Design the seal for the cable entry of a conveyor drive. The cable leaves through the end of a fixed hollow shaft, and a screwed nut squeezes the seal round it. Depths are from the shaft's end face.

- Cable: round, 9 mm, and free to bend outside the nut.
- Shaft bore: 14.5 mm, with a flat floor at 29 mm depth. An M16 x 1.5 thread runs from the end face to 21 mm.
- Two brass washers, 11 mm bore and 1.5 mm thick, hold the seal between them. With the nut tight, their facing sides are at 27.5 and 19.5 mm.
- Brass nut: 11 mm bore, from 18 mm depth to 7 mm outside the end face. 
- The cable must not rub on the brass.
- Outside: 5 to 40 °C, hosed down daily, IP66.
- Inside: mineral oil, held back by resin.
- Output: 3,000 pieces a year.

Water must be stopped along two surfaces, the cable and the shaft bore, and the cable must be kept off the brass. One moulded piece of NBR does both, and NBR also resists mineral oil if any passes the resin.

- **Sealing ring:** 9 mm bore and 14.5 mm outside, the sizes of cable and shaft bore, so tightening presses it on both at once. It is 9.5 mm long when free and has 8.0 mm between the washers: 1.5 mm of squeeze, or 16%.
- **Displaced rubber:** 101.5 mm² x 1.5 mm = 152 mm³ must go into the jacket, thread roots and clearances, so the tightening torque is to be tested.
- **Sleeve:** 10.8 mm outside, with a 0.9 mm wall, so it slides into the 11 mm bores. It reaches 1.5 mm inward through one washer and 25.5 mm outward through the other and almost to the nut's end. Without it the cable could chafe.

CAD program (CadQuery, mm):

```python
"""Gland seal. z runs outward from the sealing ring's inner face, which lies at 27.5 mm depth in the shaft."""

import cadquery as cq

CABLE_D = 9
GLAND_D = 16
GLAND_PITCH = 1.5
GLAND_WASHER_WIDTH = 1.5
GLAND_SEAL_D, GLAND_SEAL_WIDTH = GLAND_D - GLAND_PITCH, 9.5  # the seal at its free length
GLAND_TAIL_D, GLAND_TAIL_WIDTH = 10.8, 36.5  # lines washers and nut, so that the cable doesn't chafe


def make_washer(bore, d, width, z=0):
    return (
        cq.Workplane("XY", origin=(0, 0, z))
        .circle(d / 2)
        .circle(bore / 2)
        .extrude(width)
    )


seal = make_washer(CABLE_D, GLAND_SEAL_D, GLAND_SEAL_WIDTH).union(
    make_washer(CABLE_D, GLAND_TAIL_D, GLAND_TAIL_WIDTH, z=-GLAND_WASHER_WIDTH)
)

result = seal
```
